A plastic box behind the panel of a stair-climbing hand truck holds the motor controller, and this lid closes it. The box opening faces the user. Outside it measures 105 × 146 mm with 6 mm corners; the walls are 2.5 mm thick. In each corner stands a column 8 mm across, for a 3.5 mm tapping screw; from the middle of the box the columns are at 46.5 mm across and 67 mm up and down. The lid should find its place before the screws go in, keep out dust and drips, and survive a knock from a knee. Repair shops will take it off now and then. The yearly number is 1,000.

The lid is a plain cover, so it is moulded in ABS in a simple two-plate tool with no slides; ABS takes knocks without cracking.

It is a 2.5 mm plate with the box's outline, 105 × 146 mm with 6 mm corners, and its edges have 2° of draft. Four lips on the inside, 2.5 mm deep, drop into the opening with 0.25 mm to the walls. They locate the lid while the screws go in and lengthen the path for dust and drips.

The lips are 1.5 mm thick, 60 % of the plate, so that they leave little sink on the outside. They stop 5 mm short of the corner columns. Four 3.8 mm holes pass the 3.5 mm screws freely, so the threads bite only in the box. There is no gasket, so it keeps out drips but not a jet of water.

CAD program (CadQuery, mm):

```python
"""Controller lid."""

import cadquery as cq

SIDES = (-1, 1)  # left, right
BOX_W = 105
BOX_H = 146
BOX_R = 6
BOX_WALL = 2.5
LID_SCREWS = [(i * (BOX_W / 2 - BOX_R), j * (BOX_H / 2 - BOX_R)) for i in SIDES for j in SIDES]


def lid_plate():
    outline = cq.Sketch().rect(BOX_W, BOX_H).vertices().fillet(BOX_R)
    return cq.Workplane("XY").placeSketch(outline).extrude(BOX_WALL, taper=2)


# lips that locate it
lips = (
    cq.Workplane("XY")
    .rarray(BOX_W - 2 * BOX_WALL - 2, 1, 2, 1)
    .rect(1.5, BOX_H - 30)
    .rarray(1, BOX_H - 2 * BOX_WALL - 2, 1, 2)
    .rect(BOX_W - 30, 1.5)
    .extrude(2.5, taper=2)
    .mirror("XY")
)

lid = (
    lid_plate()
    .union(lips)
    .pushPoints(LID_SCREWS)
    .circle(1.9)
    .cutBlind(BOX_WALL)
)

result = lid
```
